A small synchronous motor may start either way, and this part must throw a backward start round while letting the rotor run forward, counterclockwise seen from above, at 10 turns a second for 80,000 h. It rocks on a fixed pin, 1.6 mm thick and 3.3 mm tall, 6.5 mm from the rotor's axis. From the pin's foot, a cam on the rotor spans -0.6 to 1.9 mm in height and a deck lies 3.6 mm up; the cam's base radius is 1.8 mm, and its lobe rises over 100° to a 10° crest at 3.2 mm, then drops in one radial step. The motor gives at most 0.044 mN·m, the air is at -10 to 50 °C, and the yearly need is 100,000.

No spring is wanted here, as its drag would load a very weak motor. The cam itself rocks the part both ways: lifting one pallet swings the other into the cam's path, ready to catch the step.

The pallet tips stand at 2.75 mm radius, 65° to either side of the line to the pivot, because cos 65° = 2.75 / 6.5. At that angle a blow along the rotor's circumference points straight through the pivot, so it cannot knock the pallet aside. The crest at 3.2 mm lifts a tip by 0.45 mm, a swing of about 4°.

A ring segment, 4.0 to 5.6 mm from the rotor's axis, joins the pallets and clears the crest by 0.8 mm when centred. It is 1.3 mm thick, well within the cam's height. The hub uses the full 3.3 mm of the pin, to keep the part level. Acetal is light and slides well, for a part that rocks ten times a second.

The part in FreeCAD (millimetres):

```python
"""Reverse stop. About the rotor's axis. While one pallet is lifted the other lies in the cam's way; a blow on either points through the pivot."""

from math import acos, cos, degrees, radians, sin

import FreeCAD as App
import Part
from FreeCAD import Vector

PLAY = 0.2
HUB_D = 3.6
GEAR_W = 1.3
PINION_W = 2
PIN_D = 1.6
CAM_CREST = 3.2
PALLET_R = 2.75
STOP_REACH = 6.5


def polar(r, angle):
    return Vector(r * cos(radians(angle)), r * sin(radians(angle)), 0)


inner, outer, back, spread = CAM_CREST + 0.8, CAM_CREST + 2.4, 28, degrees(acos(PALLET_R / STOP_REACH))
left, right, middle = -90 - spread, -90 + spread, -90 - back / 2

left_pallet = Part.makePolygon([
    polar(outer, left - back),
    polar(inner, left - back),
    polar(PALLET_R, left - 7),
    polar(PALLET_R, left),
    polar(inner, left),
])
inner_arc = Part.Arc(polar(inner, left), polar(inner, middle), polar(inner, right - back)).toShape()
right_pallet = Part.makePolygon([
    polar(inner, right - back),
    polar(PALLET_R, right - 7),
    polar(PALLET_R, right),
    polar(outer, right),
])
outer_arc = Part.Arc(polar(outer, right), polar(outer, middle), polar(outer, left - back)).toShape()

outline = Part.Wire(left_pallet.Edges + [inner_arc] + right_pallet.Edges + [outer_arc])
arm = Part.Face(outline).extrude(Vector(0, 0, GEAR_W))

pivot = Vector(0, -STOP_REACH, 0)
hub = Part.makeCylinder(HUB_D / 2, GEAR_W + PINION_W, pivot)
bore = Part.makeCylinder((PIN_D + PLAY) / 2, GEAR_W + PINION_W, pivot)

result = arm.fuse(hub).cut(bore).removeSplitter()
Part.show(result)
```
